A measuring trolley has a sliding carriage, built round two parallel beams 180 mm apart; we need 40 of these beams a year. Measure along the beam from its inner end, which butts against a fixed beam 50 wide and 40 high when the carriage is pushed right in. A shaft block 43 wide, 34 high and 66 long sits inside from 2 to 68 mm, held by M5 screws from below at 12 and 58 mm, 14 mm either side of the centreline. An equipment tray on top is bolted down by M6 studs at 105 and 235 mm, 10 mm outboard of the centreline. At 280 mm the centreline meets a cross rail of the same section at a right angle. Lifting the trolley bends a beam by up to 250 N m. It works outdoors, and left and right should be interchangeable.

The block has to go inside, so this is a hollow section: 50 × 40 × 2 tube in S235, which leaves 46 × 36 mm within and matches the fixed beam it butts against. It is sawn square at the inner end and at 45° at the other, for a mitred weld to the cross rail.

The weakest place is where four 7 mm screw holes cross one section. There the modulus is about 3,250 mm³, and 250 N m gives 77 MPa, well under the steel's 235. The 7 mm holes let M5 screws shift 1 mm each way, so the shaft can find its own line.

Tray studs would crush a 2 mm wall, so the beam has 12.2 mm holes there for welded sleeves. A 6 mm drain lets water out. Every hole goes through both walls, so the same piece turned over serves the other side. The tube's weld seam leaves a bead inside, which the model doesn't show: the block has 2 mm to spare above it but none below, and on one side or the other the bead may come underneath. There it would hold the block off the floor by its own height, so every beam has its bead filed flush for the first 70 mm from the inner end, before it is welded to the cross rail. The block ends at 68 mm, and lies flat whichever way up the beam goes.

The model, in build123d:

```python
"""Carriage beam. x runs from the mitred end, where the centrelines meet, to the inner end at x = 280; outboard is -y.

Places named _Y or _END are measured from the trolley's middle, where the inner end lies at 295.
"""

import math
from build123d import *

DOWN = (0, 0, -1)
RIGHT = (1, 0, 0)
LOW = (Align.CENTER, Align.CENTER, Align.MIN)
SIDES = (-1, 1)
POINT = 0.3  # height of a drill's point over its diameter
BEAM = (50, 40, 2)
BEAM_X = 90
BEAM_END = 280
SIDE_Y = 575
DRAIN_D = 6
CARRIAGE_DRAIN_Y = 490
SLEEVE = (7, 12, 40)  # bore, outside, length: it keeps a bolt from crushing a tube
GAUGE_RANGE = (-15, 50)
CARRIAGE_END = BEAM_END - GAUGE_RANGE[0]
BLOCK_SCREW_X = 14
BLOCK_HOLE = 7
SHAFT_BLOCK_Y, SHAFT_BLOCK_SCREWS = CARRIAGE_END + 2, (10, 56)
BOX_TRAY = (300, 380, 37)
TRAY_STUDS = [(x, y) for x in (-100, 100) for y in (-85, 45)]
BOX_Y = CARRIAGE_END + BOX_TRAY[1] / 2


def holes(d, depth, way, spots, point=False):
    """Holes from each spot along way; a blind one ends in the drill's point."""
    with Locations(*[Plane(spot, z_dir=way) for spot in spots]):
        Cylinder(d / 2, depth, align=LOW, mode=Mode.SUBTRACT)
        if point:
            with Locations((0, 0, depth)):
                Cone(d / 2, 0, POINT * d, align=LOW, mode=Mode.SUBTRACT)


def tube_section(w, h, wall):
    """Rectangular tube across the x axis."""
    with BuildSketch(Plane.YZ) as section:
        RectangleRounded(w, h, 1.5 * wall)
        RectangleRounded(w - 2 * wall, h - 2 * wall, 0.5 * wall, mode=Mode.SUBTRACT)
    return section.sketch


def tube(section, length, start=(0, 0), end=(0, 0)):
    """A length of tube along x from the origin; each end is cut at (mitre, bevel)."""
    spare = section[0] + section[1]
    extrude(tube_section(*section).moved(Pos(-spare, 0, 0)), length + 2 * spare, dir=RIGHT)
    for x, (mitre, bevel), keep in ((0, start, Keep.TOP), (length, end, Keep.BOTTOM)):
        split(bisect_by=Plane((x, 0, 0), z_dir=(1, -math.tan(math.radians(mitre)), -math.tan(math.radians(bevel)))), keep=keep)


with BuildPart() as beam:
    tube(BEAM, SIDE_Y - CARRIAGE_END, start=(45, 0))  # the seam's bead is filed flush inside, for 70 from the inner end
    holes(BLOCK_HOLE, BEAM[1], DOWN, [(SIDE_Y - SHAFT_BLOCK_Y - y, s * BLOCK_SCREW_X, BEAM[1] / 2) for y in SHAFT_BLOCK_SCREWS for s in SIDES])  # right through, for either hand
    holes(DRAIN_D, BEAM[1], DOWN, [(SIDE_Y - CARRIAGE_DRAIN_Y, 0, BEAM[1] / 2)])
    holes(SLEEVE[1] + 0.2, BEAM[1], DOWN, [(SIDE_Y - BOX_Y - y, BEAM_X - x, BEAM[1] / 2) for x, y in TRAY_STUDS if x > 0])

result = beam.part
```
